- Lower of two plates that clamp the eight radial arms of a camera aircraft; the camera hangs from it.
- Datum: hub centre, x to the side, y fore and aft. Arms lie every 45 degrees, the first along y.
- Arm clamps stand on its top face at radii of 49, 71 and 114 mm. Each has a foot of 39 x 8 mm and two M3 screws 31 mm apart across the arm.
- Gimbal hangers below: M3 at x ±34 and ±50, y ±114 mm, carrying 5 kg.
- Four M3 posts below at (±28, ±28) mm hold a controller, whose leads come down through the middle.
- Loads: 25 N up at 580 mm radius on every arm; in a 3 g landing, 134 N up on the front arm, at 434 mm radius normally and 595 mm at most.
- Outdoor use. Sheet cost below 3 euros.
- 1,500 a year.

The 3 g landing settles the material: this is 2 mm carbon laminate with equal plies at 0, 90 and ±45 degrees, so that fibres run along every arm, drilled and routed with carbide tools. The blank is about 0.06 m², roughly 15 euros in carbon laminate and 1.50 in phenolic, so the plate misses the 3 euro limit by about 12 euros.

The outline is 240 mm across. Two pairs of ears carry it to 250 mm fore and aft, which leaves 9.4 mm of sheet between each hanger hole and the front or rear edge. All M3 holes are 3.2 mm. A 30 mm opening in the middle passes the controller's leads, which are sleeved there because carbon conducts.

Windows lighten the plate under and between the arms. They all miss the clamps' feet, so every foot bears on full sheet. Their corners have at least 1.5 mm radius, for a 3 mm cutter.

Flight should give about 30 MPa. A 3 g landing gives an estimated 120 MPa at the normal stance and 190 MPa at the widest. Phenolic bears roughly 130 MPa: the first is within 8% of its strength, the second 46% past it. Carbon laminate with these plies bears 400 MPa or more, over twice the worst landing. Cloth laid only at 0 and 90 degrees bears little over 100 MPa along the diagonal arms, less than phenolic, and must not be used.

Thicker phenolic is no sure way out. Stress that runs along the sheet falls only in step with thickness, so 3 mm, at about 2.25 euros, could still see 190 x 2/3 = 127 MPa, 2% under its strength. 4 mm already costs 3 euros.

These stresses count on an upper plate that is as stiff and takes half the load. Its designer is asked for 2 mm carbon laminate with the same plies too: beside a phenolic one, this plate would take nearly all the load, up to 380 MPa.

The cost limit stays missed. The lead engineer has to settle it with the buyer before carbon sheet is ordered; phenolic is not a fallback.

CAD program (FreeCAD, mm):

```python
"""Lower plate."""

import math
import FreeCAD as App
import Part
from FreeCAD import Vector

ARMS = 8
ARM_STEP = 360 / ARMS
SHEET = 2  # carbon laminate: phenolic would break in a 3 g landing
CORNER_R = 1.5  # least corner of a routed plate
M3_HOLE = 3.2
TUBE_ROOT = 45  # radius of its inner end
CLAMP_T = 8
CLAMP_SPAN = 31  # between its two screws
CLAMP_RINGS = (TUBE_ROOT + CLAMP_T / 2, 71, 114)
HUB_W, HUB_L = 240, 250
HUB_FLAT = 24  # half of the straight edge under an arm
HUB_EAR = (22, 27, 57, 61)  # an ear fore and aft: x of its root, its two corners and its root
HUB_CORNER_R = 3
HUB_WINDOW = [(76, 0), (79, 12), (93, 20), (100, 20), (101, 12), (99, 0)]  # between two arms, one side
ROOT_WINDOW = [(55, 3), (66, 9)]  # under an arm
RIM_WINDOW = [(88, 3), (100, 6), (107, 3)]
WINDOW_R = 3
LOWER_EYE = 30
HANGER_XS = (34, 50)
HANGER_Y = 114
HANGER_HOLES = [(i * x, j * HANGER_Y) for x in HANGER_XS for i in (1, -1) for j in (1, -1)]
GEAR_POSTS = 56
SHORT_POSTS = [(i * GEAR_POSTS / 2, j * GEAR_POSTS / 2) for i in (1, -1) for j in (1, -1)]

Z_AXIS = Vector(0, 0, 1)


def mirrored(side):
    """The corners of an outline that is symmetric about x, from those on its +y side."""
    return [*side, *[(x, -y) for x, y in reversed(side) if y]]


def outline(corners, radius):
    """A sheet-thick solid whose outline has rounded corners."""
    points = [Vector(x, y, 0) for x, y in corners]
    arcs = []
    for i, point in enumerate(points):
        back = (points[i - 1] - point).normalize()
        ahead = (points[(i + 1) % len(points)] - point).normalize()
        half = back.getAngle(ahead) / 2
        tangent = radius / math.tan(half)
        middle = (back + ahead).normalize() * (radius / math.sin(half) - radius)
        arcs.append((point + back * tangent, point + middle, point + ahead * tangent))
    edges = []
    for i, arc in enumerate(arcs):
        edges.append(Part.LineSegment(arcs[i - 1][2], arc[0]).toShape())
        edges.append(Part.Arc(*arc).toShape())
    return Part.Face(Part.Wire(edges)).extrude(Vector(0, 0, SHEET))


def hole(x, y, diameter):
    return Part.makeCylinder(diameter / 2, SHEET, Vector(x, y, 0))


def hub():
    """What the two centre plates share: outline, windows and the clamps' holes."""
    apothem, diagonal = HUB_W / 2, HUB_W / math.sqrt(2)
    corner = App.Rotation(Z_AXIS, ARM_STEP).multVec(Vector(apothem, -HUB_FLAT, 0))
    quarter = [(apothem, HUB_FLAT), (corner.x, corner.y), (HUB_EAR[3], diagonal - HUB_EAR[3]),
               (HUB_EAR[2], HUB_L / 2), (HUB_EAR[1], HUB_L / 2), (HUB_EAR[0], apothem)]
    plan = outline(mirrored([*quarter, *[(-x, y) for x, y in reversed(quarter)]]), HUB_CORNER_R)

    window = outline(mirrored(HUB_WINDOW), WINDOW_R)
    under_arm = [outline(mirrored(ROOT_WINDOW), CORNER_R), outline(mirrored(RIM_WINDOW), CORNER_R)]
    under_arm += [hole(r, side * CLAMP_SPAN / 2, M3_HOLE) for r in CLAMP_RINGS for side in (1, -1)]
    cuts = []
    for i in range(ARMS):
        cuts.append(window.rotated(Vector(0, 0, 0), Z_AXIS, (i + 0.5) * ARM_STEP))
        cuts += [s.rotated(Vector(0, 0, 0), Z_AXIS, i * ARM_STEP) for s in under_arm]
    return plan.cut(cuts)


holes = [hole(0, 0, LOWER_EYE)]
holes += [hole(x, y, M3_HOLE) for x, y in SHORT_POSTS + HANGER_HOLES]
plate = hub().cut(holes)

result = plate
Part.show(result)
```
